- A crank in a pneumatic clamp swings 40° on this piece at every stroke.
- Datum: the frame's middle plane.
- Two frame cheeks with 10 mm bores carry it, from 11.1 to 22.5 mm each side.
- Between them the crank's two bronze bushes, 10 mm bore, bear from 0.5 to 11 mm each side.
- A sheet cover begins 28 mm from the middle on both sides.
- Load: 1.95 kN in normal work, 3.2 kN when a welding gun snags the panel.
- It goes in from one side and must come out again for service.
- Grease only, no seals.
- 1,000 a year.

Bronze runs best on a hard, smooth surface, so the pivot is turned from 16MnCr5, case-hardened and ground to 9.97 mm.

Strength follows from the snag. Half the load, 1,600 N, acts about 11 mm from the middle of its cheek. That gives 17.7 N·m over 97 mm³, or 182 MPa. The bushes see 3,200 / (2 × 10.5 × 10) = 15 MPa.

It has no head. An E-clip groove, 8 mm in diameter, lies just outside each cheek with 0.1 mm of play. With one clip fitted, the pivot stops by itself as it is pushed in; the second clip locks it. Both ends are the same, so it can't be fitted the wrong way round.

Beyond each groove 1.85 mm of metal remains to back the clip. The overall length is 51 mm, which leaves 2.5 mm to the cover at each end. Chamfers of 0.5 mm help it through the bushes.

CAD program (CadQuery, mm):

```python
"""Crank pivot."""

import cadquery as cq

LEAD_IN = 0.5
RUNNING_PLAY = 0.03  # off the diameter of each pivot pin
BODY_W = 45
PIVOT_D = 10
PIVOT_END = 3
PIVOT_CLIP = (8, 1)
CLIP_PLAY = 0.1
GROOVE_PLAY = 0.05


def ring(bore, outside, z0, z1):
    return (
        cq.Workplane("XY", origin=(0, 0, z0))
        .circle(outside / 2)
        .circle(bore / 2)
        .extrude(z1 - z0)
    )


d = PIVOT_D
span = BODY_W
spare = PIVOT_END
clip = PIVOT_CLIP

r, end, groove = (d - RUNNING_PLAY) / 2, span / 2 + spare, span / 2 + CLIP_PLAY
pin = cq.Workplane("XY").circle(r).extrude(end, both=True).faces("<Z or >Z").edges().chamfer(LEAD_IN)
for side in (1, -1):
    pin = pin.cut(ring(clip[0], 2 * d, side * groove, side * (groove + clip[1] + GROOVE_PLAY)))

result = pin
```
